A sorting robot's 3.2 kg battery must stay put in hard stops and collisions, say 300 N in any direction, yet come out with hand tools; 900 holders are needed a year. From the tray's upper face under the battery's centre (x forward, y left), the battery is 76 x 196 x 106 mm, with its upper edges rounded to a 2 mm radius, and stands on 3 mm foam that should be pressed to 2 mm; the tray has M4 threads at (±22, ±107.2), a neighbour begins at y = 124, and the roof is 117 mm up. Leads 6.4 mm thick leave near the top, at y = -63.6 and -56.4 behind and y = 70 in front, and cable saddles with 25 mm square adhesive bases need a flat place on each side, about 92 mm up.

One bent strap over the top is the simplest holder, so I cut it from 1.5 mm 5052 and bend it; it needs no tooling of its own.

It runs across the robot, with a leg down each side and feet on the tray. At 108 mm its underside presses the foam from 3 to 2 mm, which takes up the battery's tolerance and stops rattling. The legs hold it sideways with 0.3 mm of play. Two lips, reaching 13 mm down over the front and rear faces, hold its top lengthwise. Its foot has only the grip of the pressed foam, so a collision at 300 N is to be tested.

The lips are 104 mm long and end at y = ±52, just short of the nearest lead. The strap is about 73 mm wide, so the saddles find a flat place on its legs. With the roof off and the leads out of their saddles, four M4 screws in the feet release it, and it lifts off upward with the battery after it.

CAD program (FreeCAD, mm):

```python
"""Battery strap. z = 0 is under its feet. Two lips keep the battery from sliding."""

import FreeCAD as App
import Part
from FreeCAD import Vector

LIGHT_BEND_R = 2
CLEAR = {2.5: 2.9, 3: 3.4, 4: 4.5, 5: 5.5, 6: 6.6}
BATTERY = (76, 196, 106)
FOAM_SET = 2
STRAP_SHEET, STRAP_PLAY, STRAP_FOOT, STRAP_SCREW, STRAP_LIP = 1.52, 0.3, 111.5, (22, 107.2), (104, 14)
SIDES = (1, -1)


def fourfold(*points):
    return [(e * x, s * y) for x, y in points for e in SIDES for s in SIDES]


def bent(points, width, thickness, radius):
    """A sheet whose middle line runs through these points, bent square at each, extruded by the vector width."""
    normal = Vector(width).normalize()
    ways = [(b - a).normalize() for a, b in zip(points, points[1:])]
    lefts = [normal.cross(way) * (thickness / 2) for way in ways]
    edges, starts, ends = [], [], []
    for s in SIDES:
        start = points[0] + lefts[0] * s
        starts.append(start)
        for i, point in enumerate(points[1:-1]):
            before, after = ways[i], ways[i + 1]
            corner = point + (lefts[i] + lefts[i + 1]) * s
            inward = 1 if after.dot(lefts[i]) > 0 else -1
            r = radius if s == inward else radius + thickness
            a, b = corner - before * r, corner + after * r
            middle = a + after * r + (before - after).normalize() * r
            edges += [Part.LineSegment(start, a).toShape(), Part.Arc(a, middle, b).toShape()]
            start = b
        end = points[-1] + lefts[-1] * s
        edges.append(Part.LineSegment(start, end).toShape())
        ends.append(end)
    edges += [Part.LineSegment(*starts).toShape(), Part.LineSegment(*ends).toShape()]
    return Part.Face(Part.Wire(Part.sortEdges(edges)[0])).extrude(width)


def holes(points, d, depth):
    return [Part.makeCylinder(d / 2, depth, Vector(x, y, 0)) for x, y in points]


t, r, top = STRAP_SHEET, LIGHT_BEND_R, FOAM_SET + BATTERY[2] + STRAP_SHEET / 2
lip, leg = (size / 2 + STRAP_PLAY + t / 2 for size in BATTERY[:2])
half = [(STRAP_FOOT, t / 2), (leg, t / 2), (leg, top)]
side = lip - t / 2 - r
line = [Vector(-side, y, z) for y, z in half + [(-y, z) for y, z in half[::-1]]]
strap = bent(line, Vector(2 * side, 0, 0), t, r)

section = [(-lip, top - STRAP_LIP[1]), (-lip, top), (lip, top), (lip, top - STRAP_LIP[1])]
line = [Vector(x, -STRAP_LIP[0] / 2, z) for x, z in section]
strap = strap.fuse(bent(line, Vector(0, STRAP_LIP[0], 0), t, r)).removeSplitter()
strap = strap.cut(holes(fourfold(STRAP_SCREW), CLEAR[4], t))

result = strap
Part.show(result)
```
